Water pressure tries to push a cannon's tilting elbow out of its socket. This ring holds the elbow's bearings in.

Datum: the socket's face, z 0, with z into the socket; angles are elevations.

- Socket: 94 mm outside, 78 mm bore
- Outer ring of the first bearing begins at z 2; its face spans 72 to 78 mm
- Five M4 threads in the socket on an 86.5 mm circle, at 4.5°, 124.5°, 184.5°, 244.5° and 304.5°
- Dust seal 65 × 73 × 3 mm, z −1 to 2, held by this part
- The elbow turns inside, up to 66 mm across
- The barrel sweeps past with its side at z −11; screw heads, 4 mm high, must clear it
- The screw at 124.5° also holds a cable clip 2 mm thick, so its head reaches z −12; the barrel stops at 100°, where its round side clears that head by 2 mm
- Load: 5.5 kN outward at 20 bar
- Spray and road salt; 1,200 a year

Everything here is round, so I turn it from 6061 and drill five holes. In salt, bare aluminium would corrode against the stainless socket and screws, so the ring is anodised and goes on with grease under its flange.

A pilot of 77.9 mm enters the socket by 2 mm. It centres the ring and bears on the outer bearing ring, never on the inner one that turns. Inside its chamfers the contact is about 440 mm², so 5.5 kN presses it with about 13 MPa, which aluminium takes easily.

The 73 mm bore runs straight through. It is the dust seal's seat, and it leaves 3.5 mm round the elbow.

The flange is 6 mm thick. With 4 mm heads it stands 10 mm off the socket and leaves 1 mm to the passing barrel, so it cannot grow much. The five M4 screws leave the sixth place on their circle empty, so with a stiff ring the two beside the gap take 5/18 of the load each, 1.53 kN. The bearing also pushes 5.5 mm inside the screws, and the rim pries 3.75 mm outside them: at worst 1.53 × (1 + 5.5 / 3.75) = 3.8 kN, or 430 MPa on 8.8 mm². A2-70 screws yield at 450 MPa, so they must be of that class, and they hold 20 bar with little to spare. Its outside matches the socket's 94 mm.

The part in build123d (millimetres):

```python
"""Bearing retainer. Here z 0 is the flange's outer face, and the socket's face lies at z 6; z runs into the socket."""

import math
from typing import NamedTuple
from build123d import *

LEAN = 25.5
ELEVATION = 90 - LEAN
SWIVEL_BEARING = SEAT_D, HOUSING_BORE, BEARING_W = 60, 78, 10  # the elbow's bearing, 71812: bore, outside and width
LIP_D = 73
PILOT_H = 2
SOCKET_D = 94
RETAINER_T, RETAINER_PCD = 6, 86.5
RETAINER_SCREWS_AT = [ELEVATION + 60 * k for k in range(1, 6)]
PITCHES = {3: 0.5, 4: 0.7, 5: 0.8, 6: 1, 8: 1.25, 10: 1.5}
Z = Vector(0, 0, 1)


def tan(degrees):
    return math.tan(math.radians(degrees))


def polar(radius, degrees, z=0):
    return Vector(radius * math.cos(math.radians(degrees)), radius * math.sin(math.radians(degrees)), z)


def facing(at, way):
    """The place of a screw or fitting whose own +Z looks along way."""
    return Plane(Vector(at), z_dir=Vector(way)).location


def chamfered(points):
    """A closed contour in which each (r, z, chamfer) has become the chamfer's two ends."""
    contour = []
    for before, point, after in zip(points[-1:] + points, points, points[1:] + points[:1]):
        ways = [(Vector(*other[:2]) - Vector(*point[:2])).normalized() * point[2] for other in (before, after)] if len(point) > 2 else [Vector()]
        contour += [(point[0] + way.X, point[1] + way.Y) for way in ways]
    return contour


def half_section(points, grooves=()):
    """The section of a round piece about Z, less its grooves (from, to, root diameter)."""
    with BuildSketch(Plane.XZ) as sketch:
        Polygon(*chamfered(points), align=None)
        for start, end, root in grooves:
            with Locations((root / 2, start)):
                Rectangle(5, end - start, align=Align.MIN, mode=Mode.SUBTRACT)
    return sketch.sketch


class Drilling(NamedTuple):
    """A hole from at, along a direction. With thread it is tapped that deep; sink is a countersink's diameter."""

    at: Vector
    along: Vector
    d: float
    depth: float
    thread: float = 0
    fine: float = 0
    sink: float = 0
    point: float = 140

    @property
    def pitch(self):
        return self.fine or PITCHES[self.d]

    @property
    def drill(self):
        return round(self.d - self.pitch + 0.01, 1) if self.thread else self.d


def drilled(holes):
    """What the drills, taps and countersinks take away."""
    cuts = []
    for hole in holes:
        r, core = hole.d / 2, hole.drill / 2
        mouth = [(hole.sink / 2, -0.5), (hole.sink / 2, 0), (r, hole.sink / 2 - r)] if hole.sink else [(r, -0.5)]
        thread = [(r, hole.thread), (core, hole.thread)] if 0 < hole.thread < hole.depth else []
        end = (core if thread else r, hole.depth)
        section = Wire.make_polygon([(u, 0, v) for u, v in [(0, -0.5), *mouth, *thread, end, (0, hole.depth + core / tan(hole.point / 2))]])
        cuts.append(Solid.revolve(Face(section), 360, Axis.Z).moved(facing(hole.at, hole.along)))
    return cuts


RETAINER = [(LIP_D / 2, 0, 0.3), (SOCKET_D / 2, 0, 0.3), (SOCKET_D / 2, RETAINER_T), ((HOUSING_BORE - 0.1) / 2, RETAINER_T), ((HOUSING_BORE - 0.1) / 2, RETAINER_T + PILOT_H, 0.3), (LIP_D / 2, RETAINER_T + PILOT_H, 0.3)]
RETAINER_HOLES = [Drilling(polar(RETAINER_PCD / 2, at), Z, 4.5, RETAINER_T) for at in RETAINER_SCREWS_AT]

with BuildPart() as retainer:
    revolve(half_section(RETAINER))
    add(drilled(RETAINER_HOLES), mode=Mode.SUBTRACT)

result = retainer.part
```
